A rolling steel ball supports the front of a robot car, and this piece joins it to the chassis. It bears on the ball, stays in the chassis for good, and carries a removable cage that keeps the ball in.

Heights are from the floor, on the ball's upright axis. The ball is 14 mm, centre at 7. The chassis is a brittle 3 mm acrylic sheet, underside at 15, with a round 9.5 mm hole. Above it there is room within 5.5 mm of the axis, up to a height of 33.

The cage is 16.6 mm outside with a 14.4 mm bore, and its upper rim is at 13.5. Two opposite sprung arms in it have windows 2.8 mm wide, between heights of 10.2 and 12; the cage should pull off downward by hand.

Someone leaning on the car puts 26 N on the ball. Dusty indoor floors; 2,000 a year.

Steel should slide on this piece without grease, and it must not split the acrylic. Polypropylene is slippery and soft enough for both, and moulds in one shot.

Below, a hollow of 7.2 mm radius bears on the top of the ball. The plug round it is 14.28 mm across and centres the cage. Two barbs, 2.4 mm wide and 0.5 high, catch its windows; their upper flanks slope at 45 degrees, so a pull releases them.

A 17.4 mm flange, 1.5 mm thick, covers the cage's rim and lies against the sheet. It spreads the 26 N over 167 mm², about 0.16 MPa.

The stem is 9.58 mm in the 9.5 mm hole, a light press. Plastic relaxes with time, so just above the sheet a ring stands out 0.22 mm past the hole's edge and holds the stem if the press goes slack. The stem is bored to 7 mm, which gives it a yielding 1.3 mm wall.

The model, in build123d:

```python
"""Caster stem. Shuts the cage, bears on the ball, and is pressed into the plate up to its flange, past its ring."""

from build123d import *

SHEET, PLATE_Z = 3, 15
PLATE_TOP = PLATE_Z + SHEET
STEM_D = 9.5
STEM_TOP = 24
STEM_BORE = 7
BALL_D, BALL_PLAY, CAGE_D, FLANGE_D, FLANGE_T, PLUG_DEEP = 14, 0.4, 16.6, 17.4, 1.5, 3.3
BARB_Z, BARB_W, BARB_L, BARB_RISE = 12, 2.4, 1.6, 0.5  # hold the cage on the stem; their backs slope, so that 15 to 20 N pull it off for cleaning
RING_RISE = 0.22  # a ring on the stem, over the plate, keeps it in when the press has relaxed
PRESS = 0.08  # interference of the stem in the plate
ON_FLOOR = (Align.CENTER, Align.CENTER, Align.MIN)


def turned(points):
    """The solid of revolution about z of an outline of (radius, z)."""
    with BuildPart() as part:
        with BuildSketch(Plane.XZ):
            Polygon(*points, align=None)
        revolve(axis=Axis.Z)
    return part.part


under, plug, stem = PLATE_Z - FLANGE_T, (BALL_D + BALL_PLAY) / 2 - 0.06, (STEM_D + PRESS) / 2
low, floor = under - PLUG_DEEP, BALL_D + 1.6
with BuildPart() as part:
    add(turned([(0, BARB_Z - BARB_L), (plug, BARB_Z - BARB_L), (plug + BARB_RISE, BARB_Z - BARB_RISE - 0.15), (plug + BARB_RISE, BARB_Z - BARB_RISE), (plug, BARB_Z), (0, BARB_Z)]))
    Box(BARB_W, CAGE_D, PLATE_Z, align=ON_FLOOR, mode=Mode.INTERSECT)
    add(turned([(0, low), (plug - 0.2, low), (plug, low + 0.2), (plug, under), (FLANGE_D / 2 - 0.1, under), (FLANGE_D / 2, PLATE_Z), (stem, PLATE_Z), (stem, PLATE_TOP),
                (STEM_D / 2 + RING_RISE, PLATE_TOP + 0.3), (stem - 0.05, PLATE_TOP + 1.8), (stem - 0.1, STEM_TOP - 0.5), (stem - 0.4, STEM_TOP), (STEM_BORE / 2, STEM_TOP), (STEM_BORE / 2 - 0.2, floor), (0, floor)]))
    with Locations((0, 0, BALL_D - (BALL_D + BALL_PLAY) / 2 + 0.02)):
        Sphere((BALL_D + BALL_PLAY) / 2, mode=Mode.SUBTRACT)

result = part.part
```
